A 2.2 m guide rail and a gear rack run side by side along a welded steel beam, whose top is not flat enough for the rail and ends short of the rack. This part gives both a true seat over the first 1,145 mm; a second piece continues from there.

Datum: the part's left end, the rail's axis, the beam's top.

- Rail: 23 wide, from x = 5. M6 screws on its axis from x = 35, every 60.
- Rack: 24 wide, back face 25 behind the axis, from x = 196. M6 screws 34 behind the axis, from x = 236.8, every 125.66.
- Both rest 7.5 above the level of the beam's top and need a straight edge to be pushed against.
- The beam's top ends 16.9 behind the axis, in an edge rounded to 12. The rack stands wholly beyond it, with free air below.
- The rail's screws reach 7 below its foot, the rack's 7.5.
- A guide block pulls the rail up with as much as 7 kN.

300 a year.

Machining the whole beam would need a very large mill. A strip of S235 can be milled by itself, welded on, and then ground true once the weld has finished pulling it.

It starts as 12.7 mm flat bar, 66.7 wide, and ends with two seats 7.5 high. Between them stands one rib, 13.5 wide and 2.5 higher. Its front face locates the rail, 11.5 from the axis, and its back face the rack, at 25. Being cut from one piece, the two stay parallel.

Nineteen M6 threads hold the rail and eight the rack, all tapped right through. The strip overhangs the beam by 33.9, so the rack's screws, which end flush with its underside, have nothing to strike. The rail's screws get 7 mm of thread, more than their diameter. If a single screw had to take a block's whole 7 kN, its 20.1 mm² would see 348 MPa, just over half the yield of a class 8.8 screw.

The model, in build123d:

```python
"""Rear seat. The origin lies on the beam's top, 137 right of the part's left end and 72 in front of the rail's axis."""

import math
from collections import namedtuple
from build123d import *

DOWN = (0, 0, -1)
Screws = namedtuple("Screws", "d length way at kind", defaults=["Screw"])
Guide = namedtuple("Guide", "w h screw head sink top gap block_w block_l along across thread deep pitch")
GUIDE_25 = Guide(23, 22, 6, 11, 9, 36, 5.5, 48, 104.6, 50, 35, 6, 8, 60)
SEAT_T = 7.5
SHOULDER_H = 2.5
MODULE = 2
TOOTH = math.pi * MODULE
RACK_HOLE_PITCH = 20 * TOOTH
Rack = namedtuple("Rack", "teeth bar hole screw length sink")
TRAVERSE_RACK = Rack(293, 24, 13, 6, 25, 6.5)
SWITCH_LAG = 3
TRAVERSE_RANGE = (-1435, 265)
TRAVERSE_GAUGE, TRAVERSE_RAIL_L, TRAVERSE_RAIL_X = 144, 2220, 978
BEAM_SEAT_X, FRONT_SEAT_W, REAR_SEAT_W = (-137, 1008, 2093), 31.75, 66.675  # each strip in two lengths that fit the mill
CARRIAGE_X = 1563
TRAVERSE_PITCH_Y, SENSOR_X = 119, 66
TRAVERSE_RACK_X = CARRIAGE_X + TRAVERSE_RANGE[0] - SENSOR_X - SWITCH_LAG  # a limit switch runs off each end of the rack


def spot(place, point):
    return (place * Pos(point)).position


def heading(place, way):
    return spot(place, way) - place.position


def facing(point, way):
    """A place at the point whose z runs along the way."""
    return Location(Plane(origin=point, z_dir=way))


def at(places, screws):
    """The same screws at other places."""
    places = places if isinstance(places, list) else [places]
    return screws._replace(way=tuple(heading(places[0], screws.way)), at=[tuple(spot(place, p)) for place in places for p in screws.at])


def rail_screws(guide, length):
    count = length // guide.pitch
    return Screws(guide.screw, 20 if guide.screw == 6 else 16, DOWN, [(guide.pitch * (k - (count - 1) / 2), 0, guide.h - guide.sink) for k in range(count)])


def rack_screws(rack):
    count = round(rack.teeth * TOOTH / RACK_HOLE_PITCH)
    return Screws(rack.screw, rack.length, DOWN, [(rack.teeth * TOOTH / 2 + RACK_HOLE_PITCH * (k - (count - 1) / 2), -rack.hole, rack.bar - rack.sink) for k in range(count)])


TRAVERSE_RAIL_AT = [Pos(TRAVERSE_RAIL_X, s * TRAVERSE_GAUGE / 2, SEAT_T) for s in (-1, 1)]
TRAVERSE_RACK_AT = Pos(TRAVERSE_RACK_X, TRAVERSE_PITCH_Y, SEAT_T)


def block(x0, x1, y0, y1, z0, z1, mode=Mode.ADD):
    with Locations(((x0 + x1) / 2, (y0 + y1) / 2, (z0 + z1) / 2)):
        Box(abs(x1 - x0), abs(y1 - y0), abs(z1 - z0), mode=mode)


def bore(points, way, d, depth, start=0, mode=Mode.SUBTRACT):
    with Locations(*[facing(Vector(p) + Vector(way) * start, way) for p in points]):
        Cylinder(d / 2, depth - start, align=(Align.CENTER, Align.CENTER, Align.MIN), mode=mode)


def tap_through(*sets):
    for screws in sets:
        bore(screws.at, screws.way, screws.d, screws.length + 12)


def rear_seat(x0, x1):  # carries the rack too
    edge = (TRAVERSE_GAUGE - FRONT_SEAT_W) / 2
    with BuildPart() as seat:
        block(x0, x1, edge, edge + REAR_SEAT_W, 0, SEAT_T)
        block(x0, x1, (TRAVERSE_GAUGE + GUIDE_25.w) / 2, TRAVERSE_PITCH_Y + MODULE - TRAVERSE_RACK.bar, 0, SEAT_T + SHOULDER_H)
        tap_through(at(TRAVERSE_RAIL_AT[1], rail_screws(GUIDE_25, TRAVERSE_RAIL_L)), at(TRAVERSE_RACK_AT, rack_screws(TRAVERSE_RACK)))
    return seat.part


result = rear_seat(*BEAM_SEAT_X[:2])
```
